Inner frame for a drone's left tail fin, 120 a year. Datum: front stabiliser screw, in the fin's mid-plane; x aft, z up, mm. A tube of bore 13 x 23 arrives from ahead, sloping 2.9° down, and ends at (-36, 0). The stabiliser brings two 10 mm bosses with M4 threads, at x 0 and 79, ending 12 inboard. They bring 75 N up or down. Thin formed skins close over the frame: 11 % thick, chord x -30 to 157 at z 0 and 128 to 277 at z 315, with a small ventral fin below. They are 1.1 thick and also form the tail boom between the two fins: 41 wide and z -20 to 22 at x -43, 36 wide and z -24 to 13 at x 73. The rudder's hinge line starts at (128, 13) and leans 20.5° aft. Its three hinges have 3 mm legs, 25, 140 and 270 up the line. The servo, 30 x 33.5 x 10, has its shaft 57 ahead of that line and 82.5 up. Its inboard cover has M2 screws on 40.5 x 29.

Tube, stabiliser, rudder and servo must all keep their places relative to each other, so I make one piece of sintered PA12 instead of gluing up many.

A hollow spine, 12.7 x 22.7 mm with 2 mm walls, plugs 40 mm into the tube. Even with all 75 N on the rear screw, 115 mm past the tube's end, it sees 8.6 N m on about 650 mm³, or 13 MPa.

The front boss gets a round 10.3 mm seat. The rear one gets a slot 10.9 mm long, because two round seats would bind if their spacing were more than 0.3 mm out. Both are 10.3 high, so the stabiliser's angle is still held.

Above the spine stand a slanting spar, thin ribs, a strip behind the leading edge to glue the skins to, and a 6 mm post with 3.1 mm hinge holes. A tub encloses the servo and carries its cover's screws. A short strut reaches into the ventral fin.

The model, in build123d:

```python
"""Left fin frame, in the aircraft's x and z: the brief's datum lies at x 1747, y 0, z 185. Y points inboard."""

import math
from bisect import bisect
from collections import namedtuple
from functools import cache
from itertools import accumulate
from build123d import *

LEFT, RIGHT = SIDES = (-1, 1)
UP, DOWN = (Align.CENTER, Align.CENTER, Align.MIN), (Align.CENTER, Align.CENTER, Align.MAX)
BOND = 0.1  # bond line between cut faces
SKIN_BOND = 0.18  # under a formed skin, whose inner face is not exact
SEAM = SKIN_BOND / 2  # each half of a shell ends so far from the parting
SLIDE = 0.1
BOOM_Y, BOOM_Z = 560, 201
BOOM_ROWS = [  # x, half width, bottom, top, fullness above and below
    (144, 8, -7, 6, 2), (172, 21, -16, 18, (2.5, 2.1)), (205, 29, -22, 24, (3, 2.1)), (245, 29, -25, 25, (3, 2.1)), (300, 27, -25, 25, (2.5, 2.1)), (420, 25, -24, 24, 2.2),
    (545, 24, -23, 23, 2.2), (660, 24, -22, 22, 2.3), (730, 24, -22, 22, (3.2, 2.3)), (950, 24, -22, 22, (3.2, 2.3)), (1080, 24, -22, 22, 2.3), (1230, 25, -24, 23, 2.2),
    (1310, 28, -25, 24, (2.7, 2.1)), (1360, 29, -25, 25, (3, 2.1)), (1421, 25, -24, 23, 2.2)]
BOOM_END = BOOM_ROWS[-1][0]
RING_SEAM = 0.6
TUBE = (15, 25)
TUBE_WALL = 1
TUBE_Z = -1
SPIGOT_EDGE = 1
TAIL_SLOPE = 2.9
SPINE = (250, 455)
SPINE_WALL = 2
TAIL_WALL = 1.1
TAIL_ROWS = [  # x, half width, bottom, top, fullness
    (BOOM_END + RING_SEAM, 25, 177, 224, 2.2), (1486, 23.5, 175, 221, 2.1), (1546, 23, 172, 218, 2.1), (1612, 22, 169, 214, 2.1), (1704, 20.5, 165, 207, 2.1),
    (1820, 18, 161, 198, 2.1), (1917, 15.5, 158, 191, 2.1)]
TAIL_END = 12
FIN = [(185, 1717, 1904), (500, 1875, 2024)]  # z, leading edge, trailing edge
FIN_TOP = [(1871, 493), (2018, 483)]
VENTRAL = [(178, 1725, 1901), (36, 1876, 1966)]
VENTRAL_FOOT = [(1863, 48), (1962, 44)]
FIN_THICK = 0.11
VENTRAL_THICK = 0.07
TAIL_EDGE = 0.8
RUDDER_FOOT = (1875, 198)
RUDDER_SWEEP = 20.5
RUDDER_SET = 5
STAB_Z = 185
STAB_SCREWS = (1747, 1826)
STAB_HOLES, STAB_PLAY, STAB_SLOT = (4.5, 4.8), 0.3, 0.6  # ISO 273 medium and coarse for M4; the front boss locates, the rear one lies in a slot and sets the incidence
STAB_BOSS = (10, 12)
STAB_SEAT = 7
FIN_NOSE = (3.5, 9)
SERVO = (-8, 22, 5, -36.5, -3)  # from x, to x, half thickness, from z, to z
SERVO_COVER = (-19, 31, -42, 12)
COVER_CORNER = 4
COVER_SCREWS = [(x, z) for x in (-14, 26.5) for z in (-37, -8)]
LINK = 57
HORN_Z = 0.5
HINGE_D = 3
HINGE_LEG = 12
HINGE_GAP = 1.6


def hoop(x, y0, y1, z0, z1, n, mid, slope, steps):
    """The outline across X at x: y0 to y1 wide at height mid, z0 to z1 high, of fullness n above and below. Both halves lean in from mid by slope, the draft."""
    y, half, edges = (y0 + y1) / 2, (y1 - y0) / 2, []
    for high, power in zip((z1 - mid, z0 - mid), n):
        lean = min(slope * abs(high), 0.6 * half)
        turns = [k * math.pi / 400 for k in range(401)]
        rise = [abs(math.sin(t)) ** (2 / power) if 0 < k < 400 else 0 for k, t in enumerate(turns)]
        fine = [(x, y + (half - lean * r) * math.copysign(abs(math.cos(t)) ** (2 / power), math.cos(t)), mid + high * r) for t, r in zip(turns, rise)]
        run = [0, *accumulate(math.dist(a, b) for a, b in zip(fine, fine[1:]))]
        spots = [(bisect(run, s := run[-1] * k / steps) - 1, s) for k in range(1, steps)]
        inner = [Vector(fine[i]) + (Vector(fine[i + 1]) - Vector(fine[i])) * ((s - run[i]) / (run[i + 1] - run[i])) for i, s in spots]
        ways = [Vector(0, -lean, way * high).normalized() * (run[-1] / steps) for way in (1, -1)]
        edges.append(Edge.make_spline([Vector(fine[0]), *inner, Vector(fine[-1])], ways, parameters=list(range(steps + 1)), scale=False))
    return Wire(edges)


def domed(row, depth):
    """Rows that close an end over depth."""
    x, y0, y1, z0, z1, n, mid = row
    y = (y0 + y1) / 2
    return [(x + depth * (1 - math.sqrt(1 - (0.9 * f) ** 2)) / (1 - math.sqrt(0.19)), y + (y0 - y) * f, y + (y1 - y) * f, mid + (z0 - mid) * f, mid + (z1 - mid) * f, n, mid)
            for f in (0.12, 0.25, 0.4, 0.55, 0.7, 0.85, 1)]


def even(rows, count):
    """Rows on curves that pass through the given ones and never overshoot them, closer together where the outline changes fast."""
    flat = [(*r[:5], *(r[5] if isinstance(r[5], tuple) else (r[5], r[5])), r[6]) for r in rows]
    steps = [math.hypot(b[0] - a[0], max(abs(v - u) for u, v in zip(a[1:5], b[1:5]))) for a, b in zip(flat, flat[1:])]
    rates = [[(v - u) / h for u, v in zip(a, b)] for a, b, h in zip(flat, flat[1:], steps)]
    slopes = [rates[0], *([2 * p * q / (p + q) if p * q > 0 else 0 for p, q in zip(a, b)] for a, b in zip(rates, rates[1:])), rates[-1]]
    out = []
    for i in range(count):
        s, k = sum(steps) * (0.1 * i / (count - 1) + 0.45 * (1 - math.cos(math.pi * i / (count - 1)))), 0
        while k < len(steps) - 1 and s > steps[k]:
            s, k = s - steps[k], k + 1
        t, h = s / steps[k], steps[k]
        r = [(1 + 2 * t) * (1 - t) ** 2 * a + t * (1 - t) ** 2 * h * p + t * t * (3 - 2 * t) * b + t * t * (t - 1) * h * q for a, b, p, q in zip(flat[k], flat[k + 1], slopes[k], slopes[k + 1])]
        out.append((*r[:5], (r[5], r[6]), r[7]))
    return out


def body(rows, wall, start=None, end=None, past=0, at=Plane.XY, count=40, steps=12):
    """A smooth solid along X through rows (x, y0, y1, z0, z1, n, mid), wall inside them. start or end closes that end with a dome so deep; the open one runs on by past."""
    def slope(k, i):
        a, b = rows[max(k - 1, 0)], rows[min(k + 1, len(rows) - 1)]
        return (b[i] - a[i]) / (b[0] - a[0])

    inset = [(r[0], *(r[i] + wall * math.hypot(1, slope(k, i)) * (1 if i % 2 else -1) for i in range(1, 5)), *r[5:]) for k, r in enumerate(rows)]
    way, depth, last = (1, start, len(rows) - 1) if start else (-1, end, 0)
    first, *middle, rim = inset[::way]
    rim = (rim[0] + way * past, *(rim[i] + way * past * slope(last, i) for i in range(1, 5)), *rim[5:])
    laid = even([*domed((first[0] + way * wall, *first[1:]), way * (depth - wall)), *middle, rim][::way], count)
    near = [(laid[max(k - 1, 0)], laid[min(k + 1, count - 1)]) for k in range(count)]
    steep = [min(math.hypot(1, max(abs(b[1] - a[1]), abs(b[2] - a[2])) / (b[0] - a[0])), 4) for a, b in near]
    return Solid.make_loft([at * hoop(*r, math.tan(math.radians(1.5)) * s, steps) for r, s in zip(laid, steep)])


UPRIGHT = Plane((0, 0, 0), x_dir=(1, 0, 0), z_dir=(0, -1, 0))  # for bodies that part in the vertical plane


def across(points, y0, y1):
    """A prism along Y on a polygon of (x, z)."""
    return Solid.extrude(Face(Wire.make_polygon([(x, y0, z) for x, z in points])), (0, y1 - y0, 0))


def closed(*runs):
    """A wire of splines through runs of points, with straight lines between them."""
    runs, edges = [[Vector(p) for p in run] for run in runs], []
    for run, following in zip(runs, runs[1:] + runs[:1]):
        if len(run) > 1:
            edges.append(Edge.make_spline(run))
        if (run[-1] - following[0]).length > 1e-6:
            edges.append(Edge.make_line(run[-1], following[0]))
    return Wire(edges)


def naca(thick):
    return lambda s, chord: SEAM + 5 * thick * chord * (0.2969 * math.sqrt(s) - 0.126 * s - 0.3516 * s ** 2 + 0.2843 * s ** 3 - 0.1036 * s ** 4) + TAIL_EDGE * s


def foil(height, chord, wall=0, to=1.0, count=22):
    """Points (from the nose, height) of one surface as far as the part to of the chord, wall inside it."""
    points = [(wall, SEAM)]
    for k in range(1, count + 1):
        s = to * (k / count) ** 2
        rise = (height(s + 1e-6, chord) - height(s - 1e-6, chord)) / (2e-6 * chord)
        lean = math.hypot(1, rise)
        points.append((s * chord + wall * rise / lean, height(s, chord) - wall / lean) if k < count else (s * chord, height(s, chord) - wall * lean))
    return points


def fin_loft(rows, thick, wall):
    """A fin through two level sections; inside a wall it ends where the skins meet."""
    wires = []
    for z, nose, tail in rows:
        to = max(k / 200 for k in range(100, 201) if naca(thick)(k / 200, tail - nose) > 1.6 * wall)
        line = [(nose + u, v) for u, v in foil(naca(thick), tail - nose, wall, to, 28 if wall else 14)[1:] if v > 0.4 * wall]
        line.insert(0, (min(line[0][0] - 0.5 * wall, nose + 5 * wall), 0))
        wires.append(closed([(x, y, z) for x, y in line], [(x, -y, z) for x, y in line[::-1]]))
    return Solid.make_loft(wires, True)


def capped(fin, edge, up, wall):
    """A fin cut off along an edge of two points, with a ridge on the parting for draft."""
    (x0, z0), (x1, z1) = edge
    along = Vector(x1 - x0, 0, z1 - z0)
    roof = [Vector(x0, y, z0 + up * (h - wall)) - along for y, h in ((0, 0), (20, -2), (20, 40), (-20, 40), (-20, -2))]
    return fin.cut(Solid.extrude(Face(Wire.make_polygon(roof)), along * 3))


@cache
def fin_form(wall):
    return capped(fin_loft(FIN, FIN_THICK, wall), FIN_TOP, 1, wall).solid()


@cache
def ventral_form(wall):
    return capped(fin_loft(VENTRAL, VENTRAL_THICK, wall), VENTRAL_FOOT, -1, wall).solid()


@cache
def tail_boom_form(wall):
    return body([(x, low, high, -half, half, n, 0) for x, half, low, high, n in TAIL_ROWS], wall, end=TAIL_END, past=8 + wall, at=UPRIGHT, count=30)


def block(x0, x1, y0, y1, z0, z1):
    (x0, x1), (y0, y1), (z0, z1) = sorted((x0, x1)), sorted((y0, y1)), sorted((z0, z1))
    return Solid.make_box(x1 - x0, y1 - y0, z1 - z0, Plane((x0, y0, z0)))


def frame(origin, z=(0, 0, 1), x=None):
    return Plane(origin, x_dir=x or ((0, 1, 0) if abs(Vector(z).normalized().X) > 0.9 else (Vector(1, 0, 0) - Vector(z).normalized() * Vector(z).normalized().X)), z_dir=z).location


TAIL = Pos(0, -BOOM_Y, 0)
TAIL_AXIS = Pos(BOOM_END, 0, BOOM_Z + TUBE_Z) * Rot(0, TAIL_SLOPE, 0)
Control = namedtuple("Control", "name carrier hinge side rise pose throw stations")
RUDDER_HINGE = Pos(RUDDER_FOOT[0], 0, RUDDER_FOOT[1]) * Rot(0, RUDDER_SWEEP, 0)
RUDDER = Control("left rudder", TAIL, RUDDER_HINGE, 1, 0, -RUDDER_SET, 25, (25, 140, 270))
RUDDER_LINK = 83  # from the rudder's foot


def linkage(control):
    """The plane of horn and servo arm, at the hinge."""
    return control.hinge * Pos(0, 0, (RUDDER_LINK if control.hinge is RUDDER_HINGE else 0) - HORN_Z)


def servo_place(control):
    return linkage(control) * Pos(-LINK, control.rise, 0)


def cover_prism(grow=0, y0=0):
    x0, x1, z0, z1 = SERVO_COVER
    with BuildPart() as prism:
        with BuildSketch(Plane.XZ.offset(-y0)):
            with Locations(((x0 + x1) / 2, (z0 + z1) / 2)):
                RectangleRounded(x1 - x0 + 2 * grow, z1 - z0 + 2 * grow, COVER_CORNER + grow)
        extrude(amount=y0 - 14)
    return prism.part.solid()


def servo_frame(room):
    """A tub that shuts the servo in under its cover, with a flange that is bonded to the skin. room: what lies inside the skins, in the servo's frame."""
    x0, x1, half, z0, z1 = SERVO
    with BuildPart() as tub:
        add([cover_prism(4, half - 1.4), block(x0 - 1.7, x1 + 1.7, -half - 1.2, half, z0 - 1.7, 10.5)])
        with Locations(*[frame((x, half, z), (0, 1, 0)) for x, z in COVER_SCREWS]):
            Cylinder(3.2, 6, align=DOWN)
        add(room, mode=Mode.INTERSECT)
        add([cover_prism(0.3, half), block(x0 - 0.3, x1 + 0.3, -half, 9, z0 - 0.3, z1 + 0.3), block(x0 - 0.3, 0.3 - x0, -half, 9, z1, 9), block(-3, 7, -3, 9, z0 - 5, z0)],
            mode=Mode.SUBTRACT)
        with Locations(*[frame((x, half, z), (0, 1, 0)) for x, z in COVER_SCREWS]):
            Cylinder(1.5, 7, align=DOWN, mode=Mode.SUBTRACT)
    return tub.part


SPIGOT = tuple(size - 2 * TUBE_WALL - SLIDE for size in TUBE)


def nose_strip(z0, z1):
    """A band of (x, z) along the fin's leading edge."""
    (low, a, _), (high, b, _) = FIN
    return [(a + (b - a) * (z - low) / (high - low) + aft, z) for z, aft in zip((z0, z0, z1, z1), FIN_NOSE + FIN_NOSE[::-1])]


@cache
def fin_frame():
    """Spine, nose strip, spars, rudder post, ribs and servo tub of the left fin."""
    inside, servo = TAIL_WALL + SKIN_BOND, servo_place(RUDDER)
    with BuildPart() as truss:
        with BuildSketch(Plane.XZ):
            Polygon((1757, 186), (1761, 186), (1898, 476), (1895.5, 476), align=None)
            with Locations((1720, 216)):
                Rectangle(54, 1.6, align=Align.MIN)
            with Locations((1800, 370), (1850, 473)):
                Rectangle(150, 1.6, align=Align.MIN)
        extrude(amount=20, both=True)
        add(block(-HINGE_GAP - 6, -HINGE_GAP, -20, 20, -15, 295).moved(RUDDER_HINGE))
        add([block(x0, x1, 1.5, 20, z - 1.5, z + 1.5).moved(servo) for z in (-30, 2) for x0, x1 in ((-40, -21), (33, 52))])
        add(block(-HINGE_GAP, 200, -30, 30, -100, 400).moved(RUDDER_HINGE), mode=Mode.SUBTRACT)
        add(fin_form(inside), mode=Mode.INTERSECT)
    with BuildPart() as bosses:
        with Locations(*[frame((x, 0, STAB_Z), (0, 1, 0)) for x in STAB_SCREWS]):
            Cylinder(7, 50)
        add(tail_boom_form(inside), mode=Mode.INTERSECT)
    wide, high = SPIGOT[0] / 2 - BOND, SPIGOT[1] / 2 - BOND
    with BuildPart() as fin:
        add(block(*SPINE, -wide, wide, -high, high).moved(TAIL_AXIS))
        chamfer(fin.edges(), SPIGOT_EDGE)
        add(truss.part)
        add(across(nose_strip(214, 476), -20, 20) & fin_form(inside))
        add(across([(1785, 172), (1790, 172), (1843, 112), (1839, 112)], -20, 20) & ventral_form(inside))
        add(block(SPINE[0] - 1, SPINE[1] + 1, SPINE_WALL - wide, wide - SPINE_WALL, SPINE_WALL - high, high - SPINE_WALL).moved(TAIL_AXIS), mode=Mode.SUBTRACT)
        add(bosses.part)
        add(servo_frame(fin_form(inside).moved(servo.inverse())).moved(servo))
        for x, d in zip(STAB_SCREWS, STAB_HOLES):
            with Locations(frame((x, -STAB_SEAT, STAB_Z), (0, -1, 0))):
                Cylinder(d / 2, 60, mode=Mode.SUBTRACT)
                Cylinder(4, 20, align=UP, mode=Mode.SUBTRACT)
        with BuildSketch(Plane.XZ.offset(-STAB_BOSS[1])):
            with Locations((STAB_SCREWS[0], STAB_Z)):
                Circle((STAB_BOSS[0] + STAB_PLAY) / 2)
            with Locations((STAB_SCREWS[1], STAB_Z)):
                SlotCenterToCenter(STAB_SLOT, STAB_BOSS[0] + STAB_PLAY)
        extrude(amount=-20, mode=Mode.SUBTRACT)
        with Locations(*[RUDDER_HINGE * frame((0, 0, z), (-1, 0, 0)) for z in RUDDER.stations]):
            Cylinder((HINGE_D + BOND) / 2, HINGE_LEG + 1, align=UP, mode=Mode.SUBTRACT)
    return fin.part


side = LEFT
part = fin_frame()
side = -side

result = part if side > 0 else mirror(part, Plane.XZ)
```
